- Carries the lower ends of two air rudders and the servo that turns them.
- Datum: boat's centre line on the rudders' hinge line, at the bar's underside; x to port, in mm.
- Posts: inner faces at x = ±66. Each has a lug under the bar, 7 wide fore and aft, for a 2.2 mm tapping screw at x = ±51.
- Hinge pins: 2 in diameter, upright, at x = ±26. The rudders turn just above the bar.
- Servo: output shaft at x = 0, pointing up. Case 23 x 12.2, its middle at x = 5.5; tabs 32 long with holes 28 apart. It comes from below, tabs against the bar, so that its lead stays free. A push rod, parallel to the bar and hooked into the horn 14 from the shaft, links it to the starboard rudder.
- Loads: 1 N across the rudders; 0.2 N m when the servo stalls.
- Spray. Made once a year.

Everything meets this bar from above or below, so a flat strip will do: 3 mm ABS, 131.6 mm long, which leaves 0.2 mm to each post. It is 7 mm wide, like the lugs it lies on.

The servo needs more width. Round it the strip grows to a plate 36 x 19.2 mm with a window of 23.4 x 12.6 mm, leaving 3.3 mm of material along each side. The plate is offset 5.5 mm to port, so that the output shaft, not the case, is on the centre line. At stall, with the rudders straight, the push rod pulls 0.2 / 0.014 = 14 N along the bar, which is 7 N for each of the two tab screws. They are 28 mm apart, so the torque adds 0.2 / 0.028 = 7 N each across the bar. Together that is 10 N of shear on each screw, which is little for an M2.

The outline and the window are laser-cut. The small holes are drilled, because the pins need a close fit: 2.1 mm for the hinge pins, 2.4 mm for the posts' screws, 2.2 mm for the servo's M2 bolts.

CAD program (build123d, mm):

```python
"""Low bar."""

from build123d import *

M2_HOLE = 2.2
TAP_HOLE = 2.4
SHEET = 3  # thickness of the ABS sheet
PLAY = 0.2  # a side, to the posts and round the servo's case
CAGE_R = 66
SERVO_L = 23
SERVO_W = 12.2
SERVO_MID = 5.5
TAB_L = 32
TAB_PITCH = 28
TAB_HOLES = [SERVO_MID + s * TAB_PITCH / 2 for s in (-1, 1)]
RUDDER_X = 26
BAR_W = 7
LOW_BAR_SCREW_X = 51
PIN_D = 2
SIDES = (1, -1)


def bar_holes(screw_x):
    """Middle and diameter of the holes for the posts' screws and the hinge pins."""
    return [((s * x, 0), d) for s in SIDES for x, d in ((screw_x, TAP_HOLE), (RUDDER_X, PIN_D + 0.1))]


with BuildPart() as bar:
    with BuildSketch() as plan:
        Rectangle(2 * (CAGE_R - PLAY), BAR_W)
        with Locations((SERVO_MID, 0)):  # it carries the rudder servo
            Rectangle(TAB_L + 4, SERVO_W + 7)
        fillet(plan.vertices(), 1.5)
        with Locations((SERVO_MID, 0)):
            Rectangle(SERVO_L + 2 * PLAY, SERVO_W + 2 * PLAY, mode=Mode.SUBTRACT)
        for middle, d in bar_holes(LOW_BAR_SCREW_X) + [((x, 0), M2_HOLE) for x in TAB_HOLES]:
            with Locations(middle):
                Circle(d / 2, mode=Mode.SUBTRACT)
    extrude(amount=SHEET)

result = bar.part
```
